On an air-driven therapy glove, a bellows along the back of each finger is held by hard seats tacked to the cloth. This part is the length of cloth between two seats, over a finger joint. It is the only hinge there.

- Seats: middles 13.9 mm apart, each 14 mm wide; the tacks leave 11.3 mm of free cloth between them.
- The cloth carries on at both ends without a seam.
- On three of the five lengths in a glove, a soft finger loop is sewn on underneath. Its sides meet the cloth 9 mm from the middle line, and its seam lies outside that.
- The joint bends by up to 31 degrees, about a line 8 mm under the cloth.
- The bellows pushes the seats apart with 13 N at full bend; the cloth must let the finger bend, yet stop the bellows from running out straight.
- No wider than 35 mm, or it catches the next finger.
- 100,000 lengths a year; lies against the finger.

Cloth that is both hinge and tether has to stretch, then stop. I use 2 mm foam rubber faced with stretch jersey, which gives 35% at 0.2 N per mm of width and locks at 45%.

The middle of the cloth lies 9 mm above the joint, so 31 degrees lengthens it by 0.54 x 9 = 4.9 mm. On 11.3 mm of free cloth that is 43%, just inside the lock. The margin is thin and needs a trial on a hand.

The width is 30 mm: 9 mm to the loop's side and 6 mm of seam allowance, twice. The seam then starts 2 mm outside the 14 mm seat, which a zipper foot can follow.

The outline is a plain rectangle, 13.9 mm long, with no hole to tear under the push. As the cloth runs on at both ends, this length is not cut singly: one die stroke cuts it with the rest of the panel.

The part in build123d (millimetres):

```python
"""Finger strip."""

import math
from typing import NamedTuple
from build123d import *

FABRIC = 2
ROOT_WIDTH = 16  # of the fabric under an actuator on the back of the hand
STRIP_HALF = 15  # on a digit: a zipper foot sews the loop on 2 clear of the seats; the strip lies flat here, and its edges don't droop
LONG_PITCH = 13.9


class Span(NamedTuple):
    """From the middle of one seat to the middle of the next: a group of folds over a length of fabric."""
    name: str
    pitch: float
    folds: int = 3
    turn: float = 0  # clockwise
    lift: float = 0  # by which suction has bent it backward where it leaves a seat
    edges: tuple = (-ROOT_WIDTH / 2, ROOT_WIDTH / 2)  # of the fabric, from the bellows' line
    taper: tuple = (0, 0)  # by which they start further in
    beyond: float = 0  # at a tip: fabric past the middle of the last seat


FINGER_SPAN = Span("Finger", LONG_PITCH, edges=(-STRIP_HALF, STRIP_HALF))


def spot(frame, x=0.0, y=0.0, z=0.0):
    return (frame * Pos(x, y, z)).position


def plan(frame, x=0.0, y=0.0):
    point = spot(frame, x, y)
    return point.X, point.Y


def ends(span):
    """A span's two stations, seen from the middle of its fabric; a tip's fabric runs on flat under the last seat."""
    return (Pos(0, -span.pitch / 2) * Rot(-span.lift, 0, 0) * Rot(0, 0, span.turn / 2),
            Pos(0, span.pitch / 2) * Rot(0 if span.beyond else span.lift, 0, 0) * Rot(0, 0, -span.turn / 2))


def tip_centre(span):
    left, right = span.edges
    return ends(span)[1] * Pos((left + right) / 2, span.beyond - (right - left) / 2)


def bent(zone, fold, thickness):
    """What lies within a fold's bend; the zone is given from the fold's line, and has straight edges."""
    parts, cuts = [], sorted({round(corner.X, 4): corner.X for corner in zone.vertices()}.values())
    for x0, x1 in zip(cuts, cuts[1:]):
        for face in (zone & Pos((x0 + x1) / 2, 0) * Face.make_rect(x1 - x0, 600)).faces():
            sides = [[pick(c.Y for c in face.vertices() if abs(c.X - x) < 1e-4) for pick in (min, max)] for x in (x0, x1)]
            slices = []
            for share in (k / 8 for k in range(9)):
                x, (y0, y1) = x0 + share * (x1 - x0), (a + (b - a) * share for a, b in zip(*sides))
                slices.append(fold.turned(x / fold.allowance) * fold.line * Wire.make_polygon([(x, y0, 0), (x, y1, 0), (x, y1, -thickness), (x, y0, -thickness)]))
            if math.dist(*sides) < 1e-4:
                parts.append(Solid.revolve(Face(slices[0]), fold.angle * (x1 - x0) / fold.allowance, Axis.Y.located(fold.line * Pos(0, 0, -fold.radius - thickness))))
            else:
                parts.append(Solid.make_loft(slices))
    return parts


def folded(pattern, folds=(), thickness=FABRIC):
    """A cut piece as it is worn."""
    parts = []
    for fold in folds:
        low, high = fold.span
        band = lambda start, width: fold.line * Pos(start + width / 2, (low + high) / 2) * Face.make_rect(width, high - low)
        parts += bent(fold.line.inverse() * (pattern & band(0, fold.allowance)), fold, thickness)
        parts += [fold.turned() * part for part in folded(pattern & band(fold.allowance, 300), fold.then)]
        pattern -= band(0, 300)
    return [Solid.extrude(face, (0, 0, -thickness)) for face in pattern.faces()] + parts


LEFT, RIGHT = 0, 1


def span_edge(span, side, inset=0.0):
    """The two ends of a span's edge, or of a line so far inside it."""
    inward = 1 - 2 * side
    return [plan(end, span.edges[side] + inward * (inset + taper)) for end, taper in zip(ends(span), (span.taper[side], 0))]


def strip_pattern(span):
    left, right = span_edge(span, LEFT), span_edge(span, RIGHT)
    with BuildSketch() as pattern:
        if span.beyond:
            make_face([*tip_edge(span).edges(), Edge.make_line(left[0], right[0])])
        else:
            Polygon(*right, *left[::-1], align=None)
    return pattern.sketch


def tip_edge(span, inset=0.0):
    """Round a tip, from left to right."""
    centre, radius = tip_centre(span), (span.edges[RIGHT] - span.edges[LEFT]) / 2 - inset
    with BuildLine() as edge:
        Line(span_edge(span, LEFT, inset)[0], plan(centre, -radius))
        ThreePointArc(plan(centre, -radius), plan(centre, 0, radius), plan(centre, radius))
        Line(plan(centre, radius), span_edge(span, RIGHT, inset)[0])
    return edge.wire()


pattern = strip_pattern(FINGER_SPAN)
folds = ()
thickness = FABRIC

parts = folded(pattern, folds, thickness)
with BuildPart() as piece:
    for part in parts:
        add(part)

result = piece.part
```
